This is the body of a fanless 140 mm servo motor. It joins two end shields, grips the stator and sheds about 210 W. Positions run from its front face, z = 0; x is across the top flat.

- Shields meet it at z = 0 and 298. Each has a 121.94 mm spigot, 9 mm long, and four M5 screws at (±60, ±37.5) from the axis.
- Steel stator: 122.24 mm diameter, z = 34 to 214, lowered in from the front. It must stop at 214 and resist 58 N m at 130 °C.
- Four M10 flange bolts lie on a 165 mm circle at 45°; their 16 mm heads need access from behind.
- The top carries a 55 mm square gasket, centred at z = 258. M4 screws: z = 236 and 280, x = -13 and 22. Earth screw M4: z = 265, x = 12. The motor's leads rise near z = 256, x = -6.
- Outside within a 140 mm square; IP65.
- 3,000 a year.

The section is constant over 298 mm, so I extrude it in 6063-T6, which conducts heat well and needs no draft. One 122 mm bore serves stator and both spigots, so a single broach pull keeps them in line.

The stator is 0.24 mm larger than the bore. At 180 °C the housing opens by about 0.46 mm and the stator drops in. At 130 °C in service, 0.09 mm of grip remains. A groove at z = 214, 0.7 mm deep, takes a wire ring as the stop.

The corners are hollowed to 69.3 mm from the axis. The 16 mm bolt heads clear the nearest walls by 4.8 mm. Each flat keeps a smooth 56 mm band, wide enough for the gasket. Three grooves beside each edge of the band, 3.5 mm deep, add about 30% to the skin.

A 22 mm window passes the leads. The M4 threads are 6.5 mm deep; their drill points stop more than 1 mm short of the bore.

CAD program (CadQuery, mm):

```python
"""Housing."""

from math import cos, radians, sin, tan
import cadquery as cq

FLANGE_T = 16
LEAD_IN = 0.5
BODY, BODY_L = 139, 298
BAND, RIB_TOP, NOTCH, NOTCH_R = 56, 68.5, 45.5, 12
GROOVES, GROOVE_W, GROOVE_PITCH, GROOVE_DEPTH, RIB_R = 3, 3.8, 5.8, 3.5, 0.5
STOP_WIRE = 1.6
STOP_GROOVE_DEPTH = 0.7
BODY_SCREWS = [(a * 60, b * 37.5) for a, b in ((1, 1), (-1, 1), (-1, -1), (1, -1))]
BODY_THREAD_L, WINDOW_D, WINDOW_AT, EARTH_AT = 15, 22, (-2, -6), (7, 12)  # window and earth screw: z and x from the gasket's centre
STATOR_D = 122
STACK_X = 50
STACK_L = 180
STACK_END = STACK_X + STACK_L
ELBOW_X = 274
ELBOW_SCREWS = [(22, 22), (-22, 22), (-22, -13), (22, -13)]
ELBOW_THREAD_L = 6.5


def polar(r, angle):
    return r * cos(radians(angle)), r * sin(radians(angle))


def lean(depth, angle):
    return depth * tan(radians(angle))


PITCH = {2.5: 0.45, 3: 0.5, 4: 0.7, 5: 0.8, 8: 1.25}


def revolved(corners):
    """A half section through corners (r, z), revolved about z."""
    return cq.Workplane("XZ").polyline(corners).close().revolve(360, (0, 0, 0), (0, 1, 0))


def turned_by(corners, angle):
    c, s = polar(1, angle)
    return [(x * c - y * s, x * s + y * c) for x, y in corners]


def drill_depth(size, thread_l):
    """Full depth of the tap drill under a blind thread."""
    return thread_l + 2 * PITCH[size]


def tapped_hole(size, thread_l):
    """A blind thread from z = 0 down, with the tap drill's run-on and point."""
    core, depth = (size - PITCH[size]) / 2, drill_depth(size, thread_l)
    return revolved([(0, 0), (size / 2, 0), (size / 2, -thread_l), (core, -thread_l), (core, -depth), (0, -depth - lean(core, 20))])


def tapped_holes(plane, points, size, thread_l):
    """Blind threads at points on a plane, each going in against its normal."""
    hole = tapped_hole(size, thread_l).val()
    return cq.Workplane(plane).pushPoints(points).eachpoint(lambda loc: hole.moved(loc), True)


def housing_corners():
    """The extrusion's outline: on each face a smooth band between two sets of grooves, and four hollow corners."""
    floor, side = RIB_TOP - GROOVE_DEPTH, []
    for k in range(GROOVES):
        x = BAND / 2 + k * GROOVE_PITCH
        side += [(x, RIB_TOP if k else BODY / 2), (x, floor), (x + GROOVE_W, floor), (x + GROOVE_W, RIB_TOP)]
    side.append((NOTCH, RIB_TOP))
    quarter = [(y, x) for x, y in side] + [(NOTCH, NOTCH)] + side[::-1]
    return [corner for k in range(4) for corner in turned_by(quarter, 90 * k)]


def in_notch(edge):
    """Whether an upright edge is the inner corner of a hollow corner."""
    at = edge.Center()
    return max(abs(at.x), abs(at.y)) < NOTCH + 0.01


seat, root, stop = STATOR_D / 2, STATOR_D / 2 + STOP_GROOVE_DEPTH, STACK_END - FLANGE_T

housing = (
    cq.Workplane("XY")
    .polyline(housing_corners())
    .close()
    .extrude(BODY_L)
    .edges("|Z")
    .filter(lambda e: not in_notch(e))
    .fillet(RIB_R)
    .edges("|Z")
    .filter(in_notch)
    .fillet(NOTCH_R)
)

# One bore for the stator and both spigots, with the stop ring's groove
housing = housing.cut(
    revolved([(0, 0), (seat + LEAD_IN, 0), (seat, 3 * LEAD_IN), (seat, stop), (root, stop), (root, stop + STOP_WIRE), (seat, stop + STOP_WIRE),
              (seat, BODY_L - 3 * LEAD_IN), (seat + LEAD_IN, BODY_L), (0, BODY_L)])
)

for end in (
    cq.Plane(origin=(0, 0, 0), xDir=(1, 0, 0), normal=(0, 0, -1)),
    cq.Plane(origin=(0, 0, BODY_L), xDir=(1, 0, 0), normal=(0, 0, 1)),
):
    housing = housing.cut(tapped_holes(end, BODY_SCREWS, 5, BODY_THREAD_L))

gasket = cq.Plane(origin=(0, BODY / 2, ELBOW_X - FLANGE_T), xDir=(0, 0, 1), normal=(0, 1, 0))
window = cq.Workplane(gasket).moveTo(*WINDOW_AT).circle(WINDOW_D / 2).extrude(-BODY / 4)
housing = housing.cut(window).cut(tapped_holes(gasket, [*ELBOW_SCREWS, EARTH_AT], 4, ELBOW_THREAD_L))

result = housing
```
